A metal wafer chuck carries a test signal and must be insulated from the earthed drawer below it, yet turn on that drawer for squaring. This part goes between them.

- Insulation: 100 MΩ at 500 V, with at least 2 mm between live and earthed metal.
- Drawer: a 12 mm hole, 8.5 mm deep from the top face, opens into a 22 mm recess below.
- A wave washer, 12 x 18 mm, works at 0.8 mm height in that recess and holds the part down with about 25 N. An M4 screw and a 20 mm washer retain it.
- Chuck: 58 mm across, its underside 10.5 mm above the drawer. It has two M3 threads, 11 mm either side of the axis.
- Turning: 8.2° each way, by a 4 mm steel pin that hangs down 21 mm from the axis. A spring loads the pin with 12 to 22 N, 7.5 mm below the drawer's top face.
- 18 to 28 °C, dry. 40 a year.

Acetal does both jobs here: it insulates, and it slides on the drawer without grease. The collar is turned, and its off-centre holes are then milled.

A spigot of 11.95 mm turns in the drawer's 12 mm hole. It is 9.3 mm long, 0.8 mm more than the hole is deep, so the retaining washer tightens against the spigot's end and leaves the wave washer its working height. The collar rests on a land 34 mm across; outside it, the 50 mm body stands 0.5 mm clear.

The hole depths keep the metals apart. The chuck's screws are live, so their heads sit in counterbores 5.5 mm deep, and a 3 mm head stays 2.5 mm above the drawer. The guide pin is earthed. Its hole stops 2.5 mm below the chuck and is 3.9 mm across, which grips the 4 mm pin over 7.5 mm.

CAD program (CadQuery, mm):

```python
"""Collar. Insulates the chuck, and turns on a land that a wave washer holds down on the drawer."""

from math import cos, radians, sin
import cadquery as cq

COLLAR_D = 50
COLLAR_H = 10.5
SPIGOT_D = 12
SPIGOT_L = 9.3
THETA_R = 21
BARB_AZ = 90


def polar(r, angle):
    return r * cos(radians(angle)), r * sin(radians(angle))


def turned(*outline):
    """A piece revolved about z from (diameter, z) points."""
    points = [(d / 2, z) for d, z in outline]
    return cq.Workplane("XZ").polyline(points).close().revolve(360, (0, 0, 0), (0, 1, 0))


CHUCK_SCREWS = [polar(11, BARB_AZ + side) for side in (-90, 90)]

d = SPIGOT_D - 0.05
collar = (
    turned((0, -SPIGOT_L), (d - 0.6, -SPIGOT_L), (d, 0.3 - SPIGOT_L), (d, 0), (34, 0), (34, 0.5), (COLLAR_D, 0.5), (COLLAR_D, COLLAR_H), (0, COLLAR_H))
    .copyWorkplane(cq.Workplane("XY", origin=(0, 0, -SPIGOT_L)))
    .circle(4 / 2)
    .cutBlind(SPIGOT_L + 3)
    .copyWorkplane(cq.Workplane("XY"))
    .pushPoints(CHUCK_SCREWS)
    .circle(3.4 / 2)
    .cutBlind(COLLAR_H)
    .copyWorkplane(cq.Workplane("XY"))
    .pushPoints(CHUCK_SCREWS)
    .circle(6 / 2)
    .cutBlind(5.5)
    .copyWorkplane(cq.Workplane("XY"))
    .pushPoints([(0, THETA_R)])
    .circle(3.9 / 2)
    .cutBlind(8)
)

result = collar
```
